The front idler of a robot's track sits on a sliding carrier that springs push forward. Design that carrier. The datum is the idler's axle: x forward, y up and down, depth measured outward from the hull's side.

- Slides in a channel 50.2 high and 20.1 deep against the hull. The channel's cover spans x -27 to -140, with a notch back to x -31 that clears the axle's flange; the carrier moves 8 mm back.
- Axle: a 25 mm pilot, 6 long, under a 42 mm flange, drawn in by an M12 countersunk screw from behind.
- Two M10 tension bolts run along x at y ±40, 11 mm out from the hull. Each passes on 675 N from its spring, or 1,275 N with the carrier fully back; the springs and nuts fill x -27 to 40.
- The track pulls 85 mm outside the carrier's middle. In reverse at full torque it pulls back with about 4 kN, and the carrier then stands against the channel's end.
- Mud, grit, -20 to +60 C. 80 a year.

In reverse the track pulls with 4 kN, 85 mm outside the carrier, so about 340 N m tries to twist it out of its channel. Length is the cure. The tongue reaches back to x -132, which puts 113 mm under the cover when the carrier is fully back and brings the end forces down to about 3 kN.

The shape is a T. The tongue is 50 high and 19.9 thick, 0.1 mm clear above and below and 0.2 in depth. The cross-head, from x 46 to 66 and 100 high, stands ahead of the springs and takes the M10 bolts through its full 20 mm. The inner corners have a 6.5 mm radius, which suits the cutter and spares the neck.

The axle's pilot sits in a bore 6.3 mm deep in the outer face, and its screw head lies flush in the back, so nothing drags on the hull. I mill it from 7075-T6 for its threads and hard-anodise it against grit.

CAD program (FreeCAD, mm):

```python
"""Tensioner slider. x and y run from the idler's axle, z outward from the hull's middle: the hull's side is at z = 187."""

import FreeCAD as App
import Part
from FreeCAD import Vector

HULL_Y = 187
CARRIER_Y = 207
SIDES = (-1, 1)  # the two sides of the axle, along y


def drill(place, direction, d, depth):
    return Part.makeCylinder(d / 2, depth, place, direction)


def countersink(place, direction, m):
    """For a head that lies flush."""
    depth = 0.62 * m
    return Part.makeCone(m / 2 + depth, m / 2, depth, place, direction)


AXLE_SEAT = 25
AXLE_PILOT_L = 6


def axle_seat(level, t):
    """For the axle's pilot, with the countersink for its screw on the carrier's back."""
    down = Vector(0, 0, -1)
    return [
        drill(Vector(0, 0, level), down, AXLE_SEAT, AXLE_PILOT_L + 0.3),
        drill(Vector(0, 0, level), down, 13.5, t),
        countersink(Vector(0, 0, level - t), Vector(0, 0, 1), 12),
    ]


SLIDER_BACK = HULL_Y + 0.1
TONGUE_END = -132
TONGUE_HALF = 25
CROSS_HEAD = (46, 66)
TENSION_Y = 40
TENSION_Z = 198


def tension_bolts(x):
    return [Vector(x, s * TENSION_Y, TENSION_Z) for s in SIDES]


def make_tensioner_slider():
    half = [(TONGUE_END, -TONGUE_HALF, 10), (CROSS_HEAD[0], -TONGUE_HALF, 6.5), (CROSS_HEAD[0], -50, 2), (CROSS_HEAD[1], -50, 2)]
    corners = half + [(x, -y, r) for x, y, r in half[::-1]]
    t = CARRIER_Y - SLIDER_BACK

    points = [Vector(x, y, SLIDER_BACK) for x, y, r in corners]
    p = Part.Face(Part.makePolygon(points + points[:1])).extrude(Vector(0, 0, t))
    for radius in (10, 6.5, 2):
        middles = [Vector(x, y, SLIDER_BACK + t / 2) for x, y, r in corners if r == radius]
        edges = [e for e in p.Edges if any(e.CenterOfMass.distanceToPoint(m) < 0.01 for m in middles)]
        p = p.makeFillet(radius, edges)

    inward = Vector(-1, 0, 0)
    holes = axle_seat(CARRIER_Y, t)
    holes += [drill(at, inward, 10, 20) for at in tension_bolts(CROSS_HEAD[1])]
    holes.append(drill(Vector(CROSS_HEAD[1], 0, TENSION_Z), inward, 9, 12))
    for hole in holes:
        p = p.cut(hole)
    return p


result = make_tensioner_slider()
Part.show(result)
```
